- Joins the drive link to the carriage that moves the gate in a hand-operated ultra-high-vacuum valve.
- Datum: the roof of a bay milled into the carriage's underside. The pin's axis is square to it.
- Carriage: stainless, 7.45 mm thick above the roof, with a 4.48 mm reamed through hole. Nothing may stand out of its top.
- Link: stainless, 3 mm thick, with a 5.00 mm eye. It lies 0.2 to 3.2 mm below the roof, needs about 0.2 mm of play on each face, and must not drop off.
- Room below: the carriage's underside is 5.05 mm below the roof, and the gate can lie against it.
- Motion: the link swings through about 85° and back, for 50,000 cycles.
- Load: 870 N along the link if the carriage jams near the open end under 2 N m at the knob. Nearer the shut end the user must stop at less.
- 1e-10 mbar, baked at 200 °C, no lubricant.
- 500 a year.

The link has to turn on this pin without grease, and the pin can be held only from the carriage's side. It is turned from 304 bar in one piece, with a head below the link and a press seat above it.

The 4.95 mm journal runs in the 5.00 mm eye. It is silvered 3 µm thick, because bare stainless would gall on the link in vacuum. The 4.5 mm seat is 0.02 mm over its hole. Where the two diameters meet, a shoulder lands on the bay's roof and stops the press. That leaves 3.4 mm between roof and head for the 3 mm link, with no clip to fit.

The head is 7 mm across and 1 mm thick, and ends 0.65 mm inside the carriage's underside, clear of the gate. The seat is 7 mm long, so it stays 0.45 mm below the top.

The link pulls 1.7 mm from the roof. At the 4.5 mm section that gives 870 x 1.7/8.95 = 165 MPa, which 304 bears.

The model, in OpenSCAD:

```openscad
// Hitch pin, seat up. z = 0 is the middle of the link's thickness; the bay's roof, the datum, is at z = BAY_ROOF.

$fn = 96;

BREAK = 0.3;
PLAY = 0.05;
SHEET = 3;
LINK_PIN = 5;
SIDE_GAP = 0.2;
PIN_HEAD = 7;
HEAD_T = 1;
HITCH_D = 4.5;
HITCH_L = 7;

BAY_ROOF = SHEET / 2 + SIDE_GAP;
HITCH_SECTION = [
    [0, -BAY_ROOF - HEAD_T],
    [PIN_HEAD / 2, -BAY_ROOF - HEAD_T],
    [PIN_HEAD / 2, -BAY_ROOF],
    [(LINK_PIN - PLAY) / 2, -BAY_ROOF],
    [(LINK_PIN - PLAY) / 2, BAY_ROOF],
    [HITCH_D / 2, BAY_ROOF],
    [HITCH_D / 2, BAY_ROOF + HITCH_L - BREAK],
    [HITCH_D / 2 - BREAK, BAY_ROOF + HITCH_L],
    [0, BAY_ROOF + HITCH_L]
];

rotate_extrude()
    polygon(HITCH_SECTION);
```
